- Fills the space between a drone's curved belly and the flat tops of its two front legs, and passes the landing load up.
- Datum: the plane of the legs' upper faces, z 0; x from the centreline, in mm.
- Belly height: 10.6 at x 0, 12 at x 30, 15 at x 57, 18 at x 69. Alike on both sides. This is midway across the legs' width; from their front edge to their rear edge the belly falls by 2.7.
- Legs: metal strip 32 wide, flat from x 20 to 68, then curving down to a foot at x 189.
- M4 bolts at x ±30 and ±57 pass through leg, pad and belly into a beam inside.
- Load: 255 N upwards at each foot in a hard landing.
- Wet grass, grit, sun to 60 °C. It is seen from outside.
- One per aircraft, 40 a year.

In a hard landing each leg pulls on its bolts and presses on the pad's outer edge. If the outer bolt took all the pull, the force on the last 5 mm of the flat, whose middle lies 8.5 mm outside that bolt, would be 255 N × 132 / 8.5 = 4.0 kN. Spread over 154 mm², which is 32 × 5 mm less the pad's rounded corners, that is 26 MPa. PA12 yields at about 45 MPa at room temperature and about 30 MPa at 60 °C, so it still carries this, but with little to spare in the sun. Printing also gives the belly's curve directly.

The pad measures 138 × 36 mm, so it supports the flat of each leg to its end and shows 2 mm beside the strip. The upper face follows the belly with 0.1 mm for glue.

The outer 19 mm at each end stays solid apart from the bolt hole, because the load lands there. Between the bolts the pad only fills space. Three pockets, open towards the belly, take out material and leave a 4.5 mm floor. The bolt holes are 4.5 mm, and the corners are rounded to 9 mm, which leaves up to 2.9 mm of the strip's edges bare over the last 2.3 mm of its flat.

CAD program (build123d, mm):

```python
"""Front leg pad, drawn where it sits in the aircraft: the legs' upper faces are at z 147, and its middle is at y -95, with y running aft."""

import math
from bisect import bisect
from functools import cache
from build123d import *

BOND = 0.1  # glue line, of a toughened methacrylate that stays elastic
LEFT, RIGHT = 1, -1
POD = [
    (-462, 22, 246, 290, 268, 2, 2),
    (-456, 28, 240, 296, 268, 2, 2),
    (-440, 36, 232, 303, 267, 2, 2.1),
    (-390, 53, 213, 317, 258, 2.1, 2.4),
    (-300, 75, 191, 336, 244, 2.1, 2.8),
    (-200, 92, 172, 353, 231, 2.2, 3.2),
    (-100, 102, 158, 366, 221, 2.2, 3.5),
    (0, 106, 152, 375, 217, 2.2, 3.5),
    (80, 107, 150, 378, 215, 2.2, 3.5),
    (230, 106, 150, 360, 212, 2.2, 3.6),
    (330, 99, 150, 345, 213, 2.2, 3.5),
    (430, 81, 159, 335, 230, 2.1, 2.8),
    (500, 61, 190, 329, 254, 2.1, 2.3),
    (570, 38, 241, 323, 282, 2, 2),
    (630, 28, 259, 315, 287, 2, 2),
    (690, 25, 262, 312, 287, 2, 2),
    (780, 23, 264, 310, 287, 2, 2),
]
KEEL = 0.04  # times (below - 2): slope of the belly from its middle, which is its draft
LEGS_Y = (-95, 313)
LEG_TOP = 147
LEG_W = 32
LEG_BEND_X = 68
LEG_BOLTS_X = (30, 57)
CUT = Mode.SUBTRACT


def outline(corners, radius=0):
    """A flat face through corners (u, v) or (u, v, radius)."""
    points, bends = [Vector(c[0], c[1]) for c in corners], []
    for k, (corner, p) in enumerate(zip(corners, points)):
        r = corner[2] if len(corner) > 2 else radius
        back, on = (points[k - 1] - p).normalized(), (points[(k + 1) % len(points)] - p).normalized()
        half = math.radians(back.get_angle(on)) / 2
        reach = r / math.tan(half)
        bends.append((p + back * reach, p + (back + on).normalized() * (r / math.sin(half) - r), p + on * reach) if r else (p,))
    edges = []
    for bend, following in zip(bends, bends[1:] + bends[:1]):
        if len(bend) == 3:
            edges.append(Edge.make_three_point_arc(*bend))
        if (following[0] - bend[-1]).length > 1e-6:
            edges.append(Edge.make_line(bend[-1], following[0]))
    face = Face(Wire(edges))
    return face if face.normal_at().Z > 0 else -face


def rectangle(us, vs, grow=0):
    return [(us[0] - grow, vs[0] - grow), (us[1] + grow, vs[0] - grow), (us[1] + grow, vs[1] + grow), (us[0] - grow, vs[1] + grow)]


def centred(middle, size, grow=0):
    return rectangle(*[(m - s / 2, m + s / 2) for m, s in zip(middle, size)], grow)


def upright(corners, z0, z1, radius=0):
    """A plan view (x, y) drawn up from z0 to z1."""
    return Solid.extrude(Plane.XY.offset(z0) * outline(corners, radius), (0, 0, z1 - z0))


def eased(rows, s):
    """The row at s, on curves that pass through the given rows and never overshoot them."""
    k = min(max(bisect([r[0] for r in rows], s) - 1, 0), len(rows) - 2)
    step = rows[k + 1][0] - rows[k][0]
    t = (s - rows[k][0]) / step

    def slope(i, j):
        p, q = ((rows[n + 1][j] - rows[n][j]) / (rows[n + 1][0] - rows[n][0]) for n in (max(i - 1, 0), min(i, len(rows) - 2)))
        return step * 2 * p * q / (p + q) if p * q > 0 else 0

    return [(1 - t) ** 2 * ((1 + 2 * t) * rows[k][j] + t * slope(k, j)) + t * t * ((3 - 2 * t) * rows[k + 1][j] + (t - 1) * slope(k + 1, j)) for j in range(1, len(rows[0]))]


def hull_skin(rows, y, turn):
    half, low, high, mid, above, below = eased(rows, y)
    c, s = math.cos(math.radians(turn)), math.sin(math.radians(turn))
    power, depth = (above, high - mid) if s > 0 else (below, mid - low)
    r = (abs(c) ** power + abs(s) ** power) ** (-1 / power)
    vee = KEEL * (below - 2) * min(s, 0) ** 2 * (math.hypot(half * r * c, 10) - 10)
    return Vector(half * r * c, y, mid + depth * r * s + vee)


def hull_normal(rows, y, turn):
    return (hull_skin(rows, y + 0.5, turn) - hull_skin(rows, y - 0.5, turn)).cross(hull_skin(rows, y, turn + 0.5) - hull_skin(rows, y, turn - 0.5)).normalized()


def hull_point(rows, y, turn, inset=0):
    """The point at y that lies inset under the skin; turn is 0 at the left side and 90 on top."""
    normal = hull_normal(rows, y, turn)
    flat = Vector(normal.X, 0, normal.Z)
    return hull_skin(rows, y, turn) - flat * (inset / flat.length ** 2)


TURNS = [-135 + 10 * k for k in range(36)]


def ring(points):
    return Wire([Edge.make_spline(points, periodic=True, parameters=list(range(len(points) + 1)))])


def hull(rows, inset=0, y0=None, y1=None, step=10):
    """A smooth body along y, lofted through sections at even steps along its side."""
    y0, y1 = rows[0][0] if y0 is None else y0, rows[-1][0] if y1 is None else y1
    fine = [y0 + (y1 - y0) * k / 300 for k in range(301)]
    run = [0]
    for a, b in zip(fine, fine[1:]):
        run.append(run[-1] + math.hypot(b - a, eased(rows, b)[0] - eased(rows, a)[0]))
    count = max(round(run[-1] / step), 4)
    stations = [fine[min(bisect(run, run[-1] * k / count - 1e-6), 300)] for k in range(count + 1)]
    return Solid.make_loft([ring([hull_point(rows, y, turn, inset) for turn in TURNS]) for y in stations])


@cache
def pod(inset, y0, y1):
    return hull(POD, inset, y0, y1, 7 if y0 < -440 else 22)


LEG_BOLTS = [side * x for side in (LEFT, RIGHT) for x in LEG_BOLTS_X]
k = 0

y = LEGS_Y[k]
with BuildPart() as pad:
    add(upright(centred((0, y), (2 * LEG_BEND_X + 2, LEG_W + 4)), LEG_TOP, 185, 9))
    with BuildSketch(Plane.XY.offset(LEG_TOP + 4.5)):
        with Locations((0, y)):
            RectangleRounded(2 * LEG_BOLTS_X[0] - 16, LEG_W - 4, 4)
        with Locations(*[(side * sum(LEG_BOLTS_X) / 2, y) for side in (LEFT, RIGHT)]):
            RectangleRounded(LEG_BOLTS_X[1] - LEG_BOLTS_X[0] - 14, LEG_W - 4, 4)
    if k == 0:
        extrude(amount=40, mode=CUT)  # the front pad is deep enough for pockets
    add(pod(-BOND, y - 40, y + 40), mode=CUT)
    with Locations(*[(x, y, LEG_TOP) for x in LEG_BOLTS]):
        Cylinder(2.25, 80, mode=CUT)

result = pad.part
```
